Two side plates of a robot's swinging track arm are bolted together by M5 bolts, with their inner faces 50 mm apart. Halfway between them lies a plastic chain guide, 6 mm thick, with a 9.3 mm hole round each bolt.

Design the piece that goes on the bolt between one plate and the guide; an identical one comes from the other plate. Together they must keep the plates apart, carry the bolt's full clamping force of about 4 kN, and hold the guide in the middle without squeezing it, since plastic creeps.

The chain runs past, so stay within 12 mm of the bolt's axis. Mud and water get in. An arm has four such bolts and a robot four arms: 32 pieces per robot, 320 a year.

If the clamping force went through the guide, the plastic would creep and the bolts would go slack. So the two pieces have to meet inside its hole.

Each is a 13 mm sleeve, 21.9 mm long, with a 9 mm spigot that adds 3.1 mm. Two spigots touch in the middle of the guide and keep the plates 50 mm apart. The two sleeves take up 43.8 of the 50 mm, which leaves 6.2 mm for the 6 mm guide. With 0.2 mm of play it is held, but not pressed. Sleeves of 22 mm would leave the guide exactly its own thickness, which is too tight: if it is acetal (about 2.8 GPa) and only 0.1 mm too thick, the 53 mm² under each shoulder would take about 2.5 of the 4 kN before the spigots touched.

The weakest place is the spigot's end. After its chamfers a ring of about 26 mm² is left, and 4 kN on that makes 153 MPa. 6061-T6 yields at about 275 MPa, so it will do, and it doesn't rust.

The bore is 5.5 mm for the M5 bolt. The piece is round throughout, so it is turned from bar, drilled and parted off, then faced to length, because the plates' distance depends on it.

CAD program (OpenSCAD, mm):

```openscad
// Flipper spacer.

$fn = 96;

SPROCKET_T = 6;
FLIPPER_GAP = 50;
CLEARANCE = 5.5;  // M5
GUIDE_PLAY = 0.2;  // between the two shoulders, so that a guide slightly over size isn't squeezed
SPACER_L = (FLIPPER_GAP - SPROCKET_T - GUIDE_PLAY) / 2;
SPACER_D = 13;
SPIGOT_D = 9;
LEAD_IN = 0.3;

// The half section of the spacer, with a lead-in on each outer corner.
module half_section() {
    bore = CLEARANCE / 2;
    body = SPACER_D / 2;
    spigot = SPIGOT_D / 2;
    end = FLIPPER_GAP / 2;

    polygon([
        [bore + LEAD_IN, 0],
        [body - LEAD_IN, 0],
        [body, LEAD_IN],
        [body, SPACER_L - LEAD_IN],
        [body - LEAD_IN, SPACER_L],
        [spigot, SPACER_L],
        [spigot, end - LEAD_IN],
        [spigot - LEAD_IN, end],
        [bore + LEAD_IN, end],
        [bore, end - LEAD_IN],
        [bore, LEAD_IN]
    ]);
}

// two spigots meet inside the chain guide, so that the bolt clamps metal only
rotate_extrude() half_section();
```
